The head of a hand brace stands still while the crank's rod turns, and this sleeve is what the rod turns in. The rod is 11.11 mm across, and its end face is the datum: against it lies a thrust bearing 11 mm across, 5 mm in the bore and 4.5 mm high, and an M4 shoulder screw, 5 mm across and 8 mm long under a 9 mm head, is tightened into the rod to keep the sleeve on. The head's steel flange, 2.28 mm thick with a 16 mm bore, has its crank-side face 2.2 mm along the rod from the datum; beyond the flange there is a socket 18 mm across and 12.8 mm deep from the datum. The head is pushed with 300 N along the axis and up to 200 N sideways; 10,000 a year.

I turn this from mild steel bar in line with its bore, and chrome it with the fits masked. An 18.5 mm neck ends in a shoulder at the flange's face, so the 300 N bears on solid metal: about 68 mm², or 4.4 MPa. The 15.9 mm spigot goes through the flange, and its end is staked into a 17.2 mm rim, which only resists pulling off.

Inside, a 3.3 mm web carries the bearing in an 11.02 mm seat. Web and bearing make 7.8 mm, so the 8 mm screw shoulder leaves 0.2 mm of end play. The web's 5.3 mm hole clears the screw.

The 11.2 mm bore gives the rod 0.09 mm of room and holds it over 19 mm. A 200 N side load is then about 0.9 MPa on average. But the hand pushes on the head's rim, about 6.3 mm beyond the rod's end and so 15.9 mm from the bore's middle, and the tilt raises the pressure at the rod's end to 0.94 × (1 + 6 × 15.9 / 19.2), about 5.6 MPa. That is still easy for a greased bearing turned by hand.

CAD program (OpenSCAD, mm):

```openscad
// Quill. z = 0 is its end in the head's socket, and +z runs along the rod toward the crank; the rod's end face is at z = 7.8.

$fn = 96;

FLANGE_T = 2.28;  // 13 gauge sheet
NECK_D = 18.5;
NECK_H = 17;
QUILL_CHAMFER = 0.6;
SPIGOT_D = 15.9;
SPIGOT_L = 10;
TAIL_D = 14;
BEAD_D = 17.2;  // the spigot's end, staked over the flange
BEAD_H = 1;
QUILL_BORE = 11.2;
WEB_T = 3.3;
WEB_HOLE_D = 5.3;
BEARING_D = 11;
BEARING_SEAT_D = BEARING_D + 0.02;
BEARING_SEAT_H = 2.5;

eps = 0.01;

module body() {
    top = SPIGOT_L + NECK_H;
    bead_top = SPIGOT_L - FLANGE_T;

    rotate_extrude()
        polygon([
            [0, 0],
            [TAIL_D / 2 - QUILL_CHAMFER, 0],
            [TAIL_D / 2, QUILL_CHAMFER],
            [TAIL_D / 2, bead_top - BEAD_H],
            [BEAD_D / 2, bead_top - BEAD_H],
            [BEAD_D / 2, bead_top],
            [SPIGOT_D / 2, bead_top],
            [SPIGOT_D / 2, SPIGOT_L],
            [NECK_D / 2, SPIGOT_L],
            [NECK_D / 2, top - QUILL_CHAMFER],
            [NECK_D / 2 - QUILL_CHAMFER, top],
            [0, top]
        ]);
}

module quill() {
    difference() {
        body();
        for (bore = [[QUILL_BORE, WEB_T + BEARING_SEAT_H], [BEARING_SEAT_D, WEB_T]])
            translate([0, 0, bore[1]])
                cylinder(d = bore[0], h = SPIGOT_L + NECK_H);
        translate([0, 0, -eps])
            cylinder(d = WEB_HOLE_D, h = SPIGOT_L + NECK_H);
    }
}

quill();
```
